This is the backbone of a small caged quadcopter; it carries everything else. Sizes are from its centre.

- Four motors, 61 mm out on the diagonals. Each has a 13.2 mm base, four M2 threads on a 9 mm circle at 45° to the diagonal, and a 3.2 mm clip and shaft end hanging 1.6 mm below.
- Four M2 screws on a 33.5 mm square, with 4 mm spigots, 1.2 mm long, entering from above and below.
- Cage legs, each held by a 2.2 mm screw 43.3 mm beyond its motor. A locating blade stands 46.2 mm beyond the motor.
- A 13 x 1.5 mm strap across the middle must come up through the frame on each side and go back down, clear of a 28 mm wide cradle below.
- Loads: 15 N up or down on the cage, 48 mm beyond a motor; landings that lift a motor 2 mm. Neither may bend it for good.
- 3,000 a year; no carbon laminate. Every gram counts.

The corner load sets the section. I take 3 mm 7075-T6 plate, routed and anodised. Two struts, 1.5 mm wide, run from the hub to each motor. At their roots the load gives 15 x 93 / (2 x 2.25) = 310 MPa, against about 500 MPa at yield. Because the struts spread towards the hub, they also resist side knocks better than one 3 mm bar.

Beyond the motor a single arm, 2.8 to 5 mm wide, runs to the cage's leg. It ends at 45.9 mm, 0.3 mm short of the locating blade.

The hub is an open 42 mm square with a 3 mm rim and a cross, with 7 mm lugs round the 4.1 mm spigot holes. On each side a short bar joins two struts, and a 2.2 mm slot just inside it takes the strap. A 4.5 mm hole under each motor clears the clip. Inside corners have a 0.8 mm radius for the cutter.

The part in build123d (millimetres):

```python
"""Frame."""

import functools
from math import cos, radians, sin, tan
from build123d import *

DIAGONAL = 122
ARM = DIAGONAL / 2
ROTORS = {"front right": (45, 1, 15), "front left": (135, -1, 2), "rear left": (225, 1, 23), "rear right": (315, -1, 90)}  # the first figure is the arm's angle; the other two aren't used here
QUARTERS = (0, 90, 180, 270)
M2_CLEAR = 2.2
FRAME_T = 3
ARM_W, ARM_END, ARM_END_W = 4, 45.9, 5  # lengths along an arm count from its motor
ARM_NECK_W, ARM_NECK_L, ARM_HOLE, ARM_HOLE_AT = 2.8, 18, 1.5, 32
SEAT_D, SEAT_RELIEF, MOTOR_PCD = 13.6, 4.5, 9  # 11xx motor seat: 4 x M2 on 9 mm
STRUT_W, STRUT_ROOT, STRUT_ANGLE, STRUT_L = 1.5, 20.2, 32, 49
SIDE_BAR_X, SIDE_BAR_W = 28.3, 1.5
SIDE_BAR_L = 2 * (SIDE_BAR_X - STRUT_ROOT) / tan(radians(STRUT_ANGLE))
HUB_W, HUB_RIM, HUB_R, SPINE_W, LUG_D = 42, 3, 4, 4, 7
STRAP_SLOT_W = 2.2  # just inside each side bar
STRAP_SLOT_X = SIDE_BAR_X - SIDE_BAR_W / 2 - STRAP_SLOT_W
SPIGOT_SEAT = 4.1
ROUTER_R = 0.8  # inside corners
STACK = 33.5  # square of the four M2 screws through the hub
LEG_AT = 43.3
LEG_SCREW_CLEAR = 2.4


def polar(radius, angle):
    return radius * cos(radians(angle)), radius * sin(radians(angle))


def motor_place(angle, z=0):
    """A motor's axis, with +x pointing out along its arm."""
    return Location((*polar(ARM, angle), z), (0, 0, angle))


ARMS = [motor_place(angle) for angle, _, _ in ROTORS.values()]
SEAT_HOLES = [polar(MOTOR_PCD / 2, 45 + turn) for turn in QUARTERS]
COLUMNS = [(x * STACK / 2, y * STACK / 2) for x, y in ((1, 1), (-1, 1), (-1, -1), (1, -1))]


def inside_corners(sketch):
    """The corners of a flat outline at which a cutter can't reach in."""
    face, found = sketch.faces()[0], []
    for vertex in face.vertices():
        spot = Vector(vertex)
        ways = [e.tangent_at(0) if (e.position_at(0) - spot).length < 1e-5 else -e.tangent_at(1)
                for e in face.edges() if not e.is_closed and min((e.position_at(end) - spot).length for end in (0, 1)) < 1e-5]
        if len(ways) == 2 and (ways[0] + ways[1]).length > 0.05 and not face.is_inside(spot + (ways[0] + ways[1]).normalized() * 0.05):
            found.append(vertex)
    return found


@functools.cache
def frame_outline():
    with BuildSketch() as plate:
        RectangleRounded(HUB_W, HUB_W, HUB_R)
        Rectangle(HUB_W - 2 * HUB_RIM, HUB_W - 2 * HUB_RIM, mode=Mode.SUBTRACT)
        Rectangle(HUB_W - HUB_RIM, SPINE_W)
        Rectangle(SPINE_W, HUB_W - HUB_RIM)
        with Locations(*COLUMNS):
            Circle(LUG_D / 2)
        with PolarLocations(STRUT_ROOT, 4):
            for side in (1, -1):
                with Locations(Rotation(0, 0, side * (90 - STRUT_ANGLE))):
                    Rectangle(STRUT_L, STRUT_W, align=(Align.MIN, Align.CENTER))
        with GridLocations(2 * SIDE_BAR_X, 0, 2, 1):
            Rectangle(SIDE_BAR_W, SIDE_BAR_L)
        with PolarLocations(0, 2):  # the web between the struts' roots ends at the strap's slot
            web = (STRAP_SLOT_X - STRUT_ROOT) / tan(radians(STRUT_ANGLE))
            Polygon((STRUT_ROOT, 0), (STRAP_SLOT_X, -web), (STRAP_SLOT_X, web), align=None)
        with Locations(*ARMS):
            Circle(SEAT_D / 2)
            side = [(0, ARM_NECK_W / 2), (SEAT_D / 2 + 2, ARM_NECK_W / 2), (ARM_NECK_L, ARM_W / 2), (LEG_AT - 8, ARM_W / 2), (LEG_AT - 2, ARM_END_W / 2), (ARM_END, ARM_END_W / 2)]
            Polygon(*[(x, -y) for x, y in side], *side[::-1], align=None)
        fillet(inside_corners(plate), ROUTER_R)
    return plate.sketch


def on_arms(*spots):
    return [tuple((arm * Location(spot)).position)[:2] for arm in ARMS for spot in spots]


FRAME_HOLES = {ARM_HOLE: on_arms((ARM_HOLE_AT, 0)), M2_CLEAR: on_arms(*SEAT_HOLES),
               LEG_SCREW_CLEAR: on_arms((LEG_AT, 0)), SPIGOT_SEAT: COLUMNS, SEAT_RELIEF: on_arms((0, 0))}

outline = frame_outline()
with BuildPart() as frame:
    extrude(outline, FRAME_T)
    for d, spots in FRAME_HOLES.items():
        with Locations(*spots):
            Hole(d / 2)

result = frame.part
```
